On the leaning front of a laboratory centrifuge, a frame must hold the control panel and lead the eye from it out to the edge of a 16 mm deep recess. Measured from the panel's centre, the recess is 472 mm wide with 32 mm lower corners, begins 65 mm below and is free up to 64 mm above; the panel is 438 × 96 × 3 mm with 13 mm corners, and behind it a touchscreen body and a USB socket with their plugs fill x = −122 to 86 mm and 89 mm of height. For them the recess's floor has an opening from x = −128 to 106 mm, 52.6 mm below to 49.6 mm above the panel's centre, which the frame must cover. The closed lid's 3.2 mm thick front edge hangs over the frame's top, flush with the machine's face. Live electronics lie behind, gloved hands and ethanol wipes touch the front, and 3,000 are made a year.

The frame is a shallow dish, injection moulded in flame-retardant PC-ABS because electronics lie behind it. Its blue is moulded in, so wiping can't wear it off.

It measures 470 × 126 mm, which leaves up to 1 mm a side in the recess. The floor is 2.5 mm thick and lies on the recess's floor. The panel drops into a pocket 0.3 mm larger all round, which centres it for bonding.

From the pocket the sides flare out to a rim 10 mm above the panel's seat. That leaves the rim 16 − 2.5 − 10 = 3.5 mm behind the machine's face, so the lid's 3.2 mm edge passes over it with 0.3 mm to spare. The flare also gives the mould its draft. The rim thins to 1.5 mm.

One opening, 214 × 90 mm, clears the touchscreen, the socket and their plugs. The floor left round it carries the panel.

The frame's floor alone wouldn't close the opening in the recess's floor. Its back reaches 96 / 2 + 2 = 50 mm below the panel's centre and the opening 52.6 mm, so a slit 2.6 mm high and some 230 mm long would stay open to the live electronics, hidden behind the lower flare. Above, the floor laps the opening by only 0.4 mm, less than the frame's play in the recess. So a lip behind the flares stands on the recess's floor and, with the frame's floor, closes off the opening all round. Its inside lies 54 mm above and below the panel's centre, which clears the opening by 1.4 mm below and 4.4 mm above, and 132 mm to either side. The lip is 1.3 mm thick at its foot and 1.5 mm where it meets the 2.7 mm thick flare, thin enough to keep sink marks off the front.

The model, in CadQuery:

```python
"""Bezel."""

import cadquery as cq
from math import cos, radians

NOSE_Z = 143
LEAN = 12
RECESS_HALF, RECESS_Z, RECESS_R, RECESS = 236, 155, 32, 16
BEZEL_TOP, BEZEL_SUNK, BEZEL_T = 281, 3.5, 2.5
PANEL_W, PANEL_H, PANEL_T, PANEL_MID = 438, 96, 3, 77.5


def outline(half, bottom, top, bottom_radius, top_radius, z):
    """A wire at height z, symmetric about x = 0, with rounded corners."""
    corners = [(half, bottom, z), (half, top, z), (-half, top, z), (-half, bottom, z)]
    wire = cq.Wire.makePolygon([cq.Vector(*p) for p in corners], close=True)
    wire = wire.fillet2D(bottom_radius, [v for v in wire.Vertices() if v.Center().y < 0])
    return wire.fillet2D(top_radius, [v for v in wire.Vertices() if v.Center().y > 0])


def face_up(z):
    return (z - NOSE_Z) / cos(radians(LEAN))


BEZEL_RIM = RECESS - BEZEL_T - BEZEL_SUNK


def bezel_edge(inset, z):
    """The bezel's rim; z = 0 is the panel's seat."""
    half = RECESS_HALF - 1 - inset
    bottom = face_up(RECESS_Z + 2.5) - PANEL_MID + inset
    top = face_up(BEZEL_TOP) - PANEL_MID - inset
    return outline(half, bottom, top, RECESS_R - inset, 3, z)


def panel_edge(grow, z):
    half_h = PANEL_H / 2 + grow
    return outline(PANEL_W / 2 + grow, -half_h, half_h, 13 + grow, 13 + grow, z)


def lip_edge(grow, z):
    """The lip's inside, grown all round; it encloses the opening in the recess's floor."""
    return outline(132 + grow, -54 - grow, 54 + grow, 3 + grow, 3 + grow, z)


def bezel_dish():
    sections = [panel_edge(0.3, 0), panel_edge(0.4, PANEL_T), bezel_edge(1.5, BEZEL_RIM)]
    return cq.Workplane(obj=cq.Solid.makeLoft(sections, True))


sections = [
    panel_edge(2, -BEZEL_T),
    panel_edge(2.6, 1),
    bezel_edge(0.2, BEZEL_RIM - 2.2),
    bezel_edge(0, BEZEL_RIM),
]
window = (
    cq.Workplane("XY", origin=(0, 0, -BEZEL_T))
    .center((-126 + 88) / 2, 0)
    .rect(126 + 88, 2 * 45)
    .extrude(BEZEL_T)
    .edges("|Z")
    .fillet(1)
)
# the lip runs up into the flares; the dish then trims what would stand in the pocket
lip_outside = cq.Solid.makeLoft([lip_edge(1.3, -BEZEL_T), lip_edge(1.4, 5)], True)
lip_inside = cq.Solid.makeLoft([lip_edge(0, -BEZEL_T), lip_edge(-0.1, 5)], True)
lip = cq.Workplane(obj=lip_outside).cut(cq.Workplane(obj=lip_inside))
bezel = cq.Workplane(obj=cq.Solid.makeLoft(sections, True)).union(lip).cut(bezel_dish()).cut(window)

result = bezel
```
